The middle section of a telescopic boom needs two strong brackets running back from its end plate, one inside each side wall. Each carries a sliding pad on top, and together they hold the axle of a chain pulley.

Measure back from the end plate's rear face and down from the section's top face. The pad, 70 mm long, is centred 116 mm back, sits level with the top face and is held by two M6 screws 40 mm apart. It presses down with 12 kN. The 25 mm axle is 90 mm back and 27.9 mm down. The side walls are 104 mm apart inside, and the pulley's hub is 64.9 mm long.

A fixed bulkhead lies 75.7 mm down. Behind, a sloping cover comes within 166 mm of the end plate at the top and 115 mm at 72 mm down. 120 a year.

Each bracket is a short cantilever with 12 kN on its end, and it can only be as deep as the bulkhead allows. I make it 71.7 mm deep, which leaves 4 mm below.

In 19.05 mm S355 the root sees 12 kN x 116 mm over a modulus of 16,300 mm³, about 85 MPa in plain bending. Peaks at the welds will be higher and should be measured. The thickness also sets the gap between the pair at 65.9 mm, so the pulley's hub has 0.5 mm a side, and gives the M6 threads solid metal from above.

The bracket is 153 mm long, just past the pad's end. Its lower rear corner is cut off at a slant to follow the cover.

It is laser cut, then the axle hole is reamed to 25 mm and the two pad holes are tapped 8 mm deep. The same piece fits left and right.

CAD program (CadQuery, mm):

```python
"""Tail cheek. x runs forward along the boom and z up. The end plate's rear face is at x = -100 and the section's top face at z = 218.74."""

import math
import cadquery as cq


def cos(angle):
    return math.cos(math.radians(angle))


def tan(angle):
    return math.tan(math.radians(angle))


T5 = 4.76
T13 = 12.7
T19 = 19.05
SIDE = "XZ"
TAP_DRILL = {6: 5, 8: 6.8, 10: 8.5, 12: 10.2}
BOOM_HALF = 70
KEEL_ANGLE = 30
WALL, PAD_T, TOP_PAD_T, KEEL_PLAY, PAD_PLAY = T5, 8, 16, 0.15, 0.5  # a section rests on its keel; its top and sides have room for the folding


def nested(section):
    half, top, keel = section
    return half - WALL - PAD_T - PAD_PLAY, top - WALL - TOP_PAD_T - PAD_PLAY, keel + (WALL + PAD_T + KEEL_PLAY) / cos(KEEL_ANGLE)


OUTER = (BOOM_HALF, 240, 36)
MIDDLE = nested(OUTER)
MIDDLE_FOOT = -100
TAIL_END = -253
TONGUE = (147, 200)
TAIL_CHEEK = [(TAIL_END, MIDDLE[1]), (TAIL_END, 205, 8), (-210, TONGUE[0], 15), (MIDDLE_FOOT, TONGUE[0]), (MIDDLE_FOOT, MIDDLE[1])]
TOP_SCREWS = [(-20, -4), (20, -4)]
TAIL_PAD_X = 37
TAIL_SCREWS, TAIL_THREAD = [(x, 0) for x, _ in TOP_SCREWS], 8
CHAIN_R = 38
TAIL_PULLEY = (-190, OUTER[1] - WALL - T13 / 2 - CHAIN_R)
PULLEY_AXLE = 25


def sheet(outline, t, plane):
    """A plate with corners (x, y) or (x, y, radius)."""
    plate = cq.Workplane(plane).polyline([corner[:2] for corner in outline]).close().extrude(t / 2, both=True)
    for x, z, r in [corner for corner in outline if len(corner) > 2]:
        plate = plate.edges("|Y").edges(cq.selectors.NearestToPointSelector((x, 0, z))).fillet(r)
    return plate


def blind_thread(place, d, depth):
    """A tapped hole that goes down the z axis of a place, with the rest of its core hole."""
    drill = TAP_DRILL[d]
    core, run = drill / 2, depth + 3 * (d - drill)
    profile = [(0, 0), (d / 2, 0), (d / 2, -depth), (core, -depth), (core, -run), (0, -run - core / tan(59))]
    return cq.Workplane(SIDE, origin=place).polyline(profile).close().revolve(360, (0, 0), (0, 1))


part = sheet(TAIL_CHEEK, T19, SIDE)
part = part.cut(cq.Workplane(SIDE).center(*TAIL_PULLEY).circle(PULLEY_AXLE / 2).extrude(T19, both=True))
for x, _ in TAIL_SCREWS:
    part = part.cut(blind_thread((TAIL_END + TAIL_PAD_X + x, 0, MIDDLE[1]), 6, TAIL_THREAD))

result = part
```
